An engine's belt guard has a flat back with an opening for the battery charger, which slides 22 mm outward as the belt stretches, and this piece must keep fingers out of the opening at every setting. From the charger's axis with a new belt, along the slide and square to it, the opening reaches from -77 mm to the guard's outer edge and from -63 to 85 mm, with its inner corners rounded to a radius of 63 mm; the back has M6 threads at (-35, 97), (-35, -77) and (30, -77), and 13 mm bolt heads stand out at (-1, 74), which moves with the charger and needs a socket, and at (-100, 17) and (-103, 74), which are fixed. The charger's nose is 116 mm across here and its pulley 78 mm, the guard's rim stands 6 mm before the back and the belt 10 mm, a 100 N push must not bring the plate against the belt, and 400 are made yearly.

A plate that slides with the charger can fit closely round it, where a fixed one would need a long hole. I cut it flat from 1.52 mm DC01 and put it on the front of the guard's back, where it still leaves 4.4 mm to the rim.

The 122 mm hole passes over the pulley and leaves about 3 mm round the charger's nose. Three slots, 6.6 mm wide, give the 22 mm of travel once their bolts are slackened. A 22 mm hole admits the socket for the charger's own bolt. It leaves a web of 2.1 mm to the 122 mm hole. With a large hole of 124 mm the web would be only 1.1 mm, less than the sheet is thick, which is easily bent or burnt through.

At its inner edge the plate laps the opening by 28 mm, 6 mm more than the travel. The exception is an 18 mm notch round the fixed bolt head at (-100, 17): at full travel it bares up to 8 mm of the opening, which has to be checked for reach to the belt. The outer edge follows the guard's rim, 7 mm outside it. The 100 N push is still to be tested.

CAD program (CadQuery, mm):

```python
"""Charger plate. Closes the guard's back round the charger. With its three bolts slackened it slides along with the charger, over the belt's whole take-up.

Drawn in its place on the engine: the origin is on the crankshaft's axis at the flywheel housing's rear face, x points to the rear, y to the charger's side and z up.
The charger's axis is at y 215, z 170; its strap, along which it slides, falls 10.8 degrees toward +y."""

from math import atan2, cos, degrees, radians, sin
import cadquery as cq

SIDES = (-1, 1)  # injection pump side, exhaust side
PANEL_T = 1.52
STAND_T = 3.04
AXIS_Z = 645
BLOCK_X = (-605, -115)
CHARGER_AXIS = (215, 170)
CHARGER_EAR = (228, 243)
STRAP_PIVOT = (128, 262)
BELT_TAKE_UP = 22
NOSE_HOLE_D, FRONT_COVER_BOLTS = 122, [(-184, 28), (-180, 78), (-166, 146), (142, 24), *[(s * 120, z) for s in SIDES for z in (205, 304)]]
BELT_GUARD_Z = (631, 1000)
BELT_GUARD_LINES = {-1: [(103, BELT_GUARD_Z[0]), (103, 957), (55, BELT_GUARD_Z[1])],
                    1: [(145, BELT_GUARD_Z[0]), (296, 765), (296, 885), (90, BELT_GUARD_Z[1])]}
APRON_SOLE = 548
BELT_PLATE_X, BELT_PLATE_LAP = (BLOCK_X[0] - STAND_T, BLOCK_X[0]), 7
CHARGER_PLATE = [(200, -87), (-70, -87, 15), (-105, -25, 30), (-105, 40, 30), (-70, 107, 15), (200, 107)]  # from the charger's axis, along and across its strap
CHARGER_PLATE_BOLTS, BOLT_HEAD_ROOM, SOCKET_ROOM = [(-35, 97), (-35, -77), (30, -77)], 18, 22
CLEARANCE = {2.9: 3.4, 4: 4.5, 4.2: 5, 5: 5.5, 6: 6.6, 8: 9, 10: 11, 12: 13.5}

x = BELT_PLATE_X[0] - PANEL_T
way = degrees(atan2(CHARGER_EAR[1] - STRAP_PIVOT[1], CHARGER_EAR[0] - STRAP_PIVOT[0]))
back_plane = cq.Workplane("YZ", origin=(x, 0, 0))
strap_plane = cq.Workplane(cq.Plane(
    origin=(x, *CHARGER_AXIS),
    xDir=(0, cos(radians(way)), sin(radians(way))),
    normal=(1, 0, 0),
))

# The outline of the belt guard's back, which reaches 7 mm past the rest of the guard.
far, near = BELT_GUARD_LINES[1], BELT_GUARD_LINES[-1]
corners = [
    (far[0][0], APRON_SOLE),
    *far,
    *[(-y, z) for y, z in near[:0:-1]],
    (-near[0][0], APRON_SOLE),
]
belt_back = (
    back_plane
    .polyline([(y, z - AXIS_Z) for y, z in corners])
    .close()
    .offset2D(BELT_PLATE_LAP, "arc")
    .extrude(PANEL_T)
)

plate = strap_plane.polyline([corner[:2] for corner in CHARGER_PLATE]).close().extrude(PANEL_T)
for u, v, *radius in CHARGER_PLATE:
    if radius:
        middle = strap_plane.plane.toWorldCoords((u, v, PANEL_T / 2)).toTuple()
        plate = plate.edges(cq.selectors.NearestToPointSelector(middle)).fillet(radius[0])

plate = (
    plate
    .intersect(belt_back)
    .pushPoints([(0, 0)])
    .circle(NOSE_HOLE_D / 2)  # round the charger's nose; leaves a web of 2.1 mm to the socket's hole
    .cutBlind(PANEL_T)
    .pushPoints([(u - BELT_TAKE_UP / 2, v) for u, v in CHARGER_PLATE_BOLTS])
    .slot2D(BELT_TAKE_UP + CLEARANCE[6], CLEARANCE[6])
    .cutBlind(PANEL_T)
)

socket_hole = back_plane.pushPoints([CHARGER_EAR]).circle(SOCKET_ROOM / 2).extrude(PANEL_T)
bolt_head_slots = (
    back_plane
    .pushPoints([
        (y - BELT_TAKE_UP / 2 * cos(radians(way)), z - BELT_TAKE_UP / 2 * sin(radians(way)))
        for y, z in FRONT_COVER_BOLTS
    ])
    .slot2D(BELT_TAKE_UP + BOLT_HEAD_ROOM, BOLT_HEAD_ROOM, way)
    .extrude(PANEL_T)
)

result = plate.cut(socket_hole).cut(bolt_head_slots)
```
